Two of these, one on each side, guide a 6 kg battery pack as it is pushed by hand into a rover; 300 are needed a year. Measured from the guide's middle, on the floor under the pack's side face, the pack's base lies 13 mm up and has a rim 8 mm high that stands out 6 mm; the pack is 198 mm long, and end plates leave 105 mm one way and 107 mm the other. The body's wall is 20 mm outside the pack's side. At the 105 mm end the end plate's flange lies inside the wall and leaves 17.6 mm, and from 30 mm above the floor a backing plate on the wall leaves 12 mm. Screws of 4.2 x 13 mm come up through the 2 mm floor, 12 mm outside that side and 70 mm each way from the middle. The connector at the far end floats 1.5 mm each way, and bumps reach 3 g.

The pack must find its way in by hand and arrive within the connector's 1.5 mm of float. Along its straight part the guide therefore leaves 0.5 mm beside the rim and 1 mm above it. The rim rests on a ledge 13 mm high, and a lip over it stops the pack from jumping. At 3 g each guide carries 6 x 9.81 x 3 / 2 = 88 N.

Over the last 20 mm the ledge, lip and side open by 4 mm, to catch a pack held askew. Both ends flare, so one part serves left and right.

The flares and the undercut lip suit printing in nylon powder, and 300 a year do not call for a mould. PA12 slides well and takes the screws directly in 3.3 mm holes. A channel under the ledge saves powder. The length of 208 mm fills the room between the end plates, with 1 mm to spare at one end and 3 mm at the other.

The part in FreeCAD (millimetres):

```python
"""Battery guide. Ledge, lip and side flare at both ends, so that it serves left and right."""

import FreeCAD as App
import Part
from FreeCAD import Vector

SHEET = 2
FLOOR = 128
BATTERY_Z = 143
GUIDE_L = 208
GUIDE_SCREWS = (-70, 70)
GUIDE_FLARE = 4
GUIDE_LEAD = 20


def guide_section(x, flare):
    ledge, side, slot = BATTERY_Z - FLOOR - SHEET, 0.5 + flare, 6.5 + flare
    points = [(-8, 0), (-5, 0), (-5, 6), (7, 6), (7, 0), (17, 0), (17, ledge + 16), (side, ledge + 16), (side, ledge + 9 + flare),
              (slot, ledge + 9 + flare), (slot, ledge - flare), (-8, ledge - flare)]
    return Part.makePolygon([Vector(x, y, z) for y, z in points + points[:1]])


half = GUIDE_L / 2
sections = [guide_section(x, flare) for x, flare in
            ((-half, GUIDE_FLARE), (GUIDE_LEAD - half, 0), (half - GUIDE_LEAD, 0), (half, GUIDE_FLARE))]
guide = Part.makeLoft(sections, True, True)
for x in GUIDE_SCREWS:
    guide = guide.cut(Part.makeCylinder(3.3 / 2, 14, Vector(x, 12, 0)))

result = guide.removeSplitter()
Part.show(result)
```
